- Job: close the open top of a square lifting post on an outdoor robot, keeping rain off the motor inside.
- Post: 50 mm square tube, 3 mm wall, 6 mm outer corners. Datum is its top edge.
- Two opposite walls each have a 5.5 mm hole in the middle, 18 below the top, free for this part's use.
- Motor: 38 mm diameter, on the post's axis, standing 3 mm above the top edge.
- It must push on and come off without loose screws, so that the motor can be reached.
- Load: its own weight, shaking and the odd knock.
- Quantity: 40 a year.

Snap tongues suit this job, and at 40 a year I print the cap in PA12, which bends without cracking and needs no tool.

The motor stands proud of the post, so the cap is 8 mm high and hollowed 39 mm wide to 4 mm above the edge. That clears the motor by 1 mm on top and 0.5 mm around, and leaves a 4 mm roof. A 43.6 mm square spigot, 3 mm deep, centres it in the tube. The top edge has a 3 mm chamfer.

Two tongues, 8 wide and 2 thick, run down the walls with 0.8 mm barbs that catch in the 5.5 mm holes. Going in, each bends 0.6 mm over 13 mm: a strain of 1.5 × 2 × 0.6 / 13² = 1.1 %. The motor leaves 0.8 mm behind the tongues. Their tips, 4 mm past the barbs, bend about 0.9 mm and may brush it, which the first print must show. Pressing the barbs through the holes frees the cap.

The part in FreeCAD (millimetres):

```python
"""Post cap."""

import FreeCAD as App
import Part
from FreeCAD import Vector

POST = 50
POST_WALL = 3
POST_CAP = 8
CAP_CATCH = 18


def rounded(width, height, radius, z, depth):
    box = Part.makeBox(width, height, depth, Vector(-width / 2, -height / 2, z))
    upright = [e for e in box.Edges if abs(e.CenterOfMass.z - (z + depth / 2)) < 0.01]
    return box.makeFillet(radius, upright)


BLOCK = POST - 2 * POST_WALL - 0.4

cap = rounded(POST, POST, 6, 0, POST_CAP)
cap = cap.makeChamfer(3, [e for e in cap.Edges if e.CenterOfMass.z > POST_CAP - 0.01])
cap = cap.fuse(rounded(BLOCK, BLOCK, 3, -3, 3))
cap = cap.cut(Part.makeCylinder(19.5, 7, Vector(0, 0, -3)))  # room for the motor

tongues = []
for s in (1, -1):  # tongues, whose barbs catch in the post's holes
    side, hook = s * BLOCK / 2, 2 - CAP_CATCH
    tongues.append(Part.makeBox(8, 2, 1 - hook, Vector(-4, min(side, side - s * 2), -3 - (1 - hook))))
    points = [(side, hook), (side + s * 0.8, hook), (side + s * 0.8, hook - 0.8), (side, hook - 4)]
    barb = Part.makePolygon([Vector(-1.5, y, z) for y, z in points + points[:1]])
    tongues.append(Part.Face(barb).extrude(Vector(3, 0, 0)))

result = cap.multiFuse(tongues).removeSplitter()
Part.show(result)
```
